A toy piano's case needs its front edge closed below the keys, so that a child sees no raw floor edge and no gap under the key fronts.

Heights z are from the case's underside, depths y from its front face.

- Spans between two side boards whose inner faces are 478 mm apart.
- Joins a 12 mm floor board (z = 0 to 12) whose front edge is at y = 9.
- White key fronts stand at y = 16.5. At rest they reach from z = 22 to z = 40; fully pressed, their top edge drops to z = 30.8.
- A finger pressing a key must not land on this part.
- Small hands rub along it; indoor use.
- 20,000 a year.

The height is settled by the keys. To hide the gap, the top must stand above z = 22, where a resting key ends. To spare the finger, it must stay below z = 30.8. I put it at 26 mm, which overlaps the resting key by 4 mm and stays nearly 5 mm below the top edge of a pressed one.

The rail is 15 mm deep, so the keys have 1.5 mm of air behind it. A rebate 12 mm high and 6 mm deep takes the floor's front edge, hides it and gives the glue two faces. The ends butt against the sides, so the length is 478 mm.

MDF takes paint evenly and carries no real load here. The strip is sawn to length and routed; the two long front edges get a 3 mm radius for hands and for the paint.

The model, in FreeCAD:

```python
"""Front rail. Lies with its front face on z = 0.

The brief's depth runs along z here, and its height along -y: underside at y = 0, top at y = -26.
"""

import FreeCAD as App
import Part
from FreeCAD import Vector

BOARD = 12
EDGE_R = 3
INSIDE = 239  # half the width between the sides
REBATE = 6
RAIL_T, RAIL_H = 15, 26

rail = Part.makeBox(2 * INSIDE, RAIL_H, RAIL_T, Vector(-INSIDE, -RAIL_H, 0))
front_edges = [
    e
    for e in rail.Edges
    if e.CenterOfMass.z < 0.01 and abs(e.tangentAt(e.FirstParameter).x) > 0.99
]
rail = rail.makeFillet(EDGE_R, front_edges)

# rebate for the bottom
rebate = Part.makeBox(
    2 * INSIDE, BOARD, REBATE, Vector(-INSIDE, -BOARD, RAIL_T - REBATE)
)

result = rail.cut(rebate)
Part.show(result)
```
